- This plate closes a deck opening on an unmanned catamaran, carries one foot of the bridge between the hulls, and lets a battery out.
- Datum: the middle of its top face, x lengthwise.
- Below: a metal rim, 310 × 200 mm outside and 260 × 150 inside, with its own seal. It has M6 threads at x = ±47 and ±141, y = ±87.
- Bridge foot: 130 × 116 mm, centred at x = 72, with four M10 bolts at ±46 and ±40 from its centre, each tightened to 20 kN. Allow half the boat's heeling moment, 290 N m, on the foot.
- Battery: 104 × 104 mm with 20 mm corners, lifted straight up at x = -66.
- A flat lid of 132 × 132 mm covers that way, and must seal.
- Sea water on deck.
- 80 a year.

Bridge foot and battery share one plate, so the battery must come out while the foot stays bolted. I put a 112 × 112 mm opening at the free end. It leaves the pack 4 mm all round, and the lid ends 7 mm short of the foot.

The M10 threads set the thickness. In 12 mm of 6061-T6, 20 kN shears a thread at about 20,000 / (π × 10 × 12 × 0.8) = 66 MPa. The foot's 290 N m, taken by the two M6 screws nearest it on each side, pulls 0.83 kN on each.

The outline is laser-cut, then the plate is grooved, countersunk and tapped. A groove 4 mm wide and 2.3 mm deep round the opening takes a 3 mm cord, squeezed by 23% when the lid bears on metal. The lid's four M5 threads lie outside the groove and are blind, so they can't leak into the hull. Their holes are 10.9 mm deep, which leaves a floor of 1.1 mm. The point of an ordinary 4.2 mm drill is 1.3 mm long and would break through it, so the holes must be finished with a flat-ended cutter. The M10 holes go through, and need caps underneath.

CAD program (build123d, mm):

```python
"""Hatch plate. Stays on for good, as the hard point of the bridge."""

from build123d import *

HATCH = (310, 200, 12)
HATCH_SCREWS = [(x, y) for x in (-141, -47, 47, 141) for y in (-87, 87)]
PLATE_T = 12
CORD_OFFSET = 4.5
CORD_GROOVE = (4, 2.3)
LID_X = -66
LID_WAY = (112, 112, 24)
HATCH_LID_SCREWS, HATCH_LID_THREAD = [(x, y) for x in (-57, 57) for y in (-57, 57)], (9.4, 10.9)  # blind: depth tapped and drilled
BEAM_OFFSET = 72
FOOT_BOLTS = [(x, y) for x in (-46, 46) for y in (-40, 40)]
PITCHES = {3: 0.5, 4: 0.7, 5: 0.8, 6: 1, 8: 1.25, 10: 1.5}
CLEAR = {3: 3.4, 4: 4.5, 5: 5.5, 6: 6.6, 8: 9, 10: 11}
SINK_D = 13.44
DOWN = (Align.CENTER, Align.CENTER, Align.MAX)


def drill(face, spots, d, depth):
    """Holes that go down from a face, which is a height or a place."""
    with Locations(face if isinstance(face, Location) else (0, 0, face)), Locations(*spots):
        Cylinder(d / 2, depth, align=DOWN, mode=Mode.SUBTRACT)


def beyond(way, by=CORD_OFFSET):
    """A rounded rectangle that runs round a way."""
    return way[0] + 2 * by, way[1] + 2 * by, way[2] + by


def cord_groove(way, x=0):
    with BuildSketch() as groove, Locations((x, 0)):
        RectangleRounded(*beyond(way, CORD_OFFSET + CORD_GROOVE[0] / 2))
        RectangleRounded(*beyond(way, CORD_OFFSET - CORD_GROOVE[0] / 2), mode=Mode.SUBTRACT)
    return groove.sketch


FOOT_THREADS = [(BEAM_OFFSET + x, y) for x, y in FOOT_BOLTS]
LID_THREADS = [(LID_X + x, y) for x, y in HATCH_LID_SCREWS]

with BuildPart() as piece:
    with BuildSketch():
        RectangleRounded(*HATCH)
        with Locations((LID_X, 0)):
            RectangleRounded(*LID_WAY, mode=Mode.SUBTRACT)
    extrude(amount=-PLATE_T)
    with Locations(*HATCH_SCREWS):
        CounterSinkHole(CLEAR[6] / 2, SINK_D / 2, counter_sink_angle=90)
    drill(0, FOOT_THREADS, 10, PLATE_T)
    extrude(cord_groove(LID_WAY, LID_X), -CORD_GROOVE[1], mode=Mode.SUBTRACT)
    for d, depth in zip((5, 5 - PITCHES[5]), HATCH_LID_THREAD):
        drill(0, LID_THREADS, d, depth)

result = piece.part
```
